Behind each arc chute of a 1000 V DC breaker, a plate lets hot gas out over the supply terminal. Heights h are in mm from the mounting panel.
- Rebate in the case: from h 7.5 to the case joint at h 70, 28.6 wide at the joint, its sides closing by 0.5° each towards the panel. A wall of the cover closes it at the joint.
- Ledges behind the plate leave an opening 23.3 wide at the joint, with the same draft.
- Between chute and ledges: 2.9 at the joint, 2.4 at the foot.
- Live line conductor: 21 wide, rising 4.2 behind the chute from h 4 to h 31. The arc must not reach it through the plate.
- Steel arc plates stand in front from h 24 upwards.
- Outlet: at least 250 mm² per pole.
- Quantity: 100,000 a year, two per breaker.

Gas has to leave, but the line conductor stands right behind the plate. All openings are therefore in the upper part: five slots of 17 × 3.2 mm, the lowest starting at h 36.9, about 6 mm above the conductor. The 29 mm below them are blind and screen the copper. Each slot has 52 mm², so five give 260 mm².

The plate is die cut from 2 mm vulcanised fibre, which insulates and chars rather than melts in the short blast of an arc. A flat sheet part needs only one cutting tool for 100,000 a year. The webs between slots are 3.3 mm, wider than the sheet is thick, so they survive the punch.

The edges follow the rebate's draft with 0.15 mm of play a side: 28.3 mm wide at the top and 27.2 mm at the foot. The plate laps each ledge by 2.5 mm, and the ledges take the gas pressure.

In height the plate has 0.5 mm of play: it ends at h 69.5 and is 62 mm high, in a rebate of 62.5 mm under the cover. Fibre swells in damp air, and a plate as high as the rebate would hold the case joint open once it was swollen or cut oversize. Above the top slot 3.4 mm of sheet are left, a little more than between the slots.

CAD program (FreeCAD, mm):

```python
"""Vent plate."""

import math
import FreeCAD as App
import Part
from FreeCAD import Vector

DRAFT = 0.5
SEAM = 70
GATE_T = 2
VENT_W = 28.6
VENT_H = 7.5
PAD_H = 31
TOP_PLAY = 0.5  # under the cover, as fibre swells in damp air


def oval(l, w, x, y):
    r = w / 2
    c = l / 2 - r
    z = -GATE_T / 2 - 1
    a, b = Vector(x - c, y - r, z), Vector(x + c, y - r, z)
    d, e = Vector(x + c, y + r, z), Vector(x - c, y + r, z)
    wire = Part.Wire([
        Part.LineSegment(a, b).toShape(),
        Part.Arc(b, Vector(x + l / 2, y, z), d).toShape(),
        Part.LineSegment(d, e).toShape(),
        Part.Arc(e, Vector(x - l / 2, y, z), a).toShape(),
    ])
    return Part.Face(wire).extrude(Vector(0, 0, GATE_T + 2))


def gate(width, level):
    """A plate that follows the draft of its groove, from that level up to its play below the seam."""
    head = width / 2 - 0.15
    foot = head - (SEAM - level) * math.tan(math.radians(DRAFT))
    z = -GATE_T / 2
    corners = [(-foot, level), (foot, level), (head, SEAM - TOP_PLAY), (-head, SEAM - TOP_PLAY), (-foot, level)]
    wire = Part.makePolygon([Vector(x, y, z) for x, y in corners])
    return Part.Face(wire).extrude(Vector(0, 0, GATE_T))


plate = gate(VENT_W, VENT_H)
result = plate.cut([oval(17, 3.2, 0, PAD_H + 7.5 + 6.5 * i) for i in range(5)])

Part.show(result)
```
